A stereo camera looks forward out of a plastic housing on a robotic mower and needs a clear front that keeps out a hose jet of about 23 N. The opening is in a 2.5 mm wall that leans back by 2.5°. It is 84 mm wide at the sill, widens by 1° a side, and is open at the top until a cap closes it, 21.6 mm above the sill in the middle and 18.1 mm at the sides. Behind the wall, beside the opening, there is room up to 15.5 mm above the sill. Two lens barrels, 13 mm across, stand 9 mm above the sill and 30 mm either side of the middle, 6 mm behind the wall's outer face. The window is put in from inside. Yearly need: 100,000.

Blows from twigs make glass a risk here, so the window is polycarbonate, which is clear and tough. Wiping off grit scratches it sooner than glass, and the sun yellows it, so its outer face has a UV-resistant hard coat. It is injection moulded and parted at the flange.

The pane fills the opening with 0.1 mm at each side, follows the cap's arch and lies 0.3 mm behind the wall's face, where it is scraped less. A back plate 1.2 mm thick reaches up to 1.8 mm past each side of the opening and is bonded behind the wall. The jet pulls on that bond: 23 N over about 48 mm² is 0.5 MPa on average. But with no other bond the pane also bends between the two strips, which are 86 mm apart and only 1.7 mm wide. With a stiff adhesive each takes up to 23 N × 86 mm / 8 = 250 N mm, or about 37 MPa at its edge, and peels off. Left open, the gaps of 0.15 mm at the sill, about 0.5 mm under the cap and, above the back plate, 0.1 mm at each side also let water in.

So with only its sides bonded, the window does not keep out the jet. It is therefore bonded with an elastic adhesive that also fills all four gaps from end to end: a neutral silicone of the alkoxy-curing kind, which doesn't attack polycarbonate as oxime-curing ones can, and which flows well enough to creep into 0.1 mm. Once the window is seated, the gaps at the sill and the sides are filled from the front. The upper one gets its bead on the pane's edge, just before the cap is put on. The pane is then held all round, and even 25 mm of one bead, 2.2 mm wide, carries the 23 N at 0.4 MPa; such adhesives bear over 1 MPa.

In all, the window goes 3.9 mm deep, which leaves about 2 mm to the lenses.

The back plate stops 14.5 mm above the sill, because the housing's roof comes down there. Its upper edge therefore crosses the top millimetre of the lens barrels. Whether it shows in the picture has to be tested.

The model, in CadQuery, where the hard coat and the adhesive are only comments:

```python
"""Camera window. Goes into the housing's front from inside; an elastic adhesive bonds its flange
and fills the gaps all round its pane. Its outer face has a UV-resistant hard coat.
It is drawn in its place on the mower, whose nose points to -x. WINDOW_PLANE lies in the wall's outer face,
with its origin at the middle of the sill; its heights run inward."""

import math
import cadquery as cq


def tan(degrees):
    return math.tan(math.radians(degrees))


def across(half):
    """Corners on the +x side of a sketch, completed by their mirror images."""
    return [*half, *((-x, y) for x, y in reversed(half) if x)]


WINDOW_X, WINDOW_HALF, WINDOW_Z = -338, 42, 221.5
WINDOW_PLANE = cq.Plane((WINDOW_X - (235 - WINDOW_Z) * tan(2.5), 0, WINDOW_Z), (0, 1, 0), (1, 0, -tan(2.5)))

pane = (
    cq.Workplane(WINDOW_PLANE)
    .workplane(offset=0.3)
    .polyline(across([(WINDOW_HALF - 0.1, 0.15), (WINDOW_HALF + 0.2, 17.8), (20, 20.4), (0, 21.2)]))
    .close()
    .extrude(2.7 - 0.3)
)
flange = (
    cq.Workplane(WINDOW_PLANE)
    .workplane(offset=2.65)
    .center(0, (0.15 + 14.5) / 2)
    .rect(2 * (WINDOW_HALF + 1.8), 14.5 - 0.15)
    .extrude(3.9 - 2.65)
)
window = pane.union(flange)

result = window
```
